The thumb drives the moving blade of a pair of hair cutting scissors through this piece, several thousand times a day.

Coordinates: pivot at the origin, x toward the hand, y toward the thumb, z = 0 between the blades, +z outward.

- The blade, hardenable stainless, ends in a plane through (25, 4.2), normal turned 35° from x toward y. It is 3 mm thick there (z = 0 to 3), and its sides end at (23, 7.1) and (26.2, 2.5).
- The thumb, up to 16 mm across, enters around (57, 23), slanted about 35°. Its pad rests on the back of the hole, on the −z side.
- A soft bumper, 6.6 mm across and 4.1 mm high, stands on this handle with its base at (64.7, 8), z = 0, pointing to −y. Its barbed stem is 2.6 mm thick, 2.9 mm over the barbs and 3.5 mm long.
- Loads: 30 N at the thumb when cutting; 100 N when squeezed shut, of which the bumper returns 88 N.
- It gets wet and disinfected, and must allow cold bending to set the tips.

Quantity: 3,000 a year.

Cold bending and disinfectant point to soft 304. The slanted ring and its reliefs suit lost-wax casting; only the bumper's hole is drilled. The flat butt face is welded to the blade and the seam polished flush.

The hole is an oval of 23 × 18 mm, turned by 35° and centred at (56.9, 23.3). It opens slightly toward both faces. Behind the seam the inner side steps below z = 0, so the ring is nearly 6 mm deep. At its back an R40 scoop on the −z side, blended with R10, thins the rim to about 3.3 mm and makes room for the pad of the thumb.

A horn reaches down to a flat at y = 8 for the bumper. Its socket is 2.5 mm across, tight on the stem and tighter on the barbs, and 4 mm deep, so the stem doesn't bottom. With the horn near the ring, the squeeze largely bypasses the shank.

At the seam, 30 N × 37 mm on about 11.4 mm³ gives some 100 MPa, half of yield.

The model, in FreeCAD:

```python
"""Thumb handle."""

import math
import FreeCAD as App
import Part
from FreeCAD import Vector

THICK = 3
CROWN = 0.8  # the sides are widest at z = 0, and fall in by this at z = -3 and z = 3
SEAM_AT, SEAM_ANGLE = (25, 4.2), 35  # butt weld between blade and handle, polished flush
SHOULDER, RIDE = (-7, 5.5), (10, -6.1)
NOSE = [SHOULDER, (-72, 3)], [(-72, 3), (-72, -1.1)], [(-72, -1.1), (-40, -3.4), (-7, -5.5), RIDE]
THUMB_OUTLINE = (
    *NOSE,
    [RIDE, (12.3, -6.1), (14.4, -5.1), (17, -3.1), (21.5, -0.2), (27, 3), (34, 7), (40, 10.4), (45, 11.9), (50, 11.5),
     (55, 11), (59.5, 11.3), (61.8, 10.2), (62, 6)],
    [(62, 6), (66.5, 6)],
    [(66.5, 6), (68.5, 13), (70.2, 19.5), (70.6, 26), (68.4, 32.1), (62, 35.3), (54.4, 34.7), (47.9, 30.8), (43.6, 25),
     (41.3, 19.5), (38.5, 14.8), (32.5, 10.6), (25.5, 7.7), (18, 6.3), (9, 5.8), (1, 5.6), SHOULDER],
)
THUMB_SIDE = [(2, -1.8), (30, -2.75), (60, -2.9)], [(60, THICK), (0, THICK)]
RIM_R, BORE_CROWN = 0.7, 0.3  # rings and shanks are rounded on both faces; the bores open out a little
THUMB_BORE = (56.9, 23.3), 23, 18, 35, THICK  # centre, length, width, slant, outer face
SCOOP_AT, SCOOP_R, SCOOP_TURN, SCOOP_RISE, SCOOP_BLEND = (69, 25.5, -0.3), 40, 20, 8, 10  # relief for the thumb at the back of its ring
HORN_END = (64.7, 8)
BUMPER_D = 6.6
BUMPER_H = 4.1
SOCKET_D = 2.5
SOCKET_DEPTH = 4
FAR = 100  # reach of the through cuts
UP = Vector(0, 0, 1)


def rim(outline, inset=0):
    """The curves of an outline, moved inward by inset."""
    ring = [p for run in outline for p in run[:-1]]
    moved = {}
    for a, b, c in zip([ring[-1], *ring], ring, [*ring[1:], ring[0]]):
        m, n = (UP.cross(Vector(*q) - Vector(*p)).normalize() for p, q in ((a, b), (b, c)))
        moved[b] = Vector(*b) + (m + n) * (inset / (1 + m.dot(n)))
    curves = []
    for run in outline:
        along = [0.0]
        for p, q in zip(run, run[1:]):
            along.append(along[-1] + math.dist(p, q))
        curve = Part.BSplineCurve()
        curve.interpolate(Points=[moved[p] for p in run], Parameters=along)
        curves.append(curve.toShape())
    return Part.Wire(curves)


def crowned(outline):
    """A whole half with rounded sides."""
    sections = [
        rim(outline, inset).translated(Vector(0, 0, z))
        for z, inset in ((-THICK, CROWN), (0, 0), (THICK, CROWN))
    ]
    return Part.makeLoft(sections, True, False, False, 8)


def ring_bore(centre, length, width, slant, top):
    """An oval finger hole that opens out toward both faces."""
    sections = []
    for z, grow in ((-THICK - 0.1, BORE_CROWN), (0, 0), (top + 0.1, BORE_CROWN)):
        middle = Vector(*centre, z)
        oval = Part.Ellipse(middle, length / 2 + grow, width / 2 + grow).toShape()
        sections.append(Part.Wire([oval.rotated(middle, UP, slant)]))
    return Part.makeLoft(sections, True, False, False, 8)


def slab(inner, outer):
    """What lies between the two faces of a handle, from its seam backward."""
    corners = [inner[-1], *outer, (0, 0), inner[0]]
    sides = Part.makePolygon([Vector(x, -FAR / 2, z) for x, z in corners])
    curve = Part.BSplineCurve()
    curve.interpolate([Vector(x, -FAR / 2, z) for x, z in inner])
    profile = Part.Face(Part.Wire([*sides.Edges, curve.toShape()]))
    return (
        profile.extrude(Vector(0, FAR, 0))
        .rotated(Vector(0, 0, 0), UP, SEAM_ANGLE)
        .translated(Vector(*SEAM_AT, 0))
    )


def handle(outline, faces, bore):
    """A cast handle with its ring, rounded along both faces."""
    body = crowned(outline).common(faces).cut(ring_bore(*bore))
    edges = [edge for edge in body.Edges if edge.Length > 4 * THICK]  # the short ones run across the faces
    return body.makeFillet(RIM_R, edges)


scoop = (
    Part.makeCylinder(SCOOP_R, FAR, Vector(SCOOP_R, 0, -FAR / 2))
    .rotated(Vector(0, 0, 0), Vector(0, 1, 0), 90 - SCOOP_RISE)
    .rotated(Vector(0, 0, 0), UP, SCOOP_TURN)
    .translated(Vector(*SCOOP_AT))
)
scooped = slab(*THUMB_SIDE).cut(scoop)
# where the scoop runs out into the inner face
runout = min(scooped.Edges, key=lambda edge: (edge.CenterOfMass - Vector(*SCOOP_AT)).Length)
scooped = scooped.makeFillet(SCOOP_BLEND, [runout])

# the bumper's seat and socket
seat = Part.makeCylinder(BUMPER_D, BUMPER_H, Vector(*HORN_END, 0), Vector(0, -1, 0))
socket = Part.makeCylinder(SOCKET_D / 2, SOCKET_DEPTH, Vector(*HORN_END, 0), Vector(0, 1, 0))

result = handle(THUMB_OUTLINE, scooped, THUMB_BORE).cut(seat).cut(socket)
Part.show(result)
```
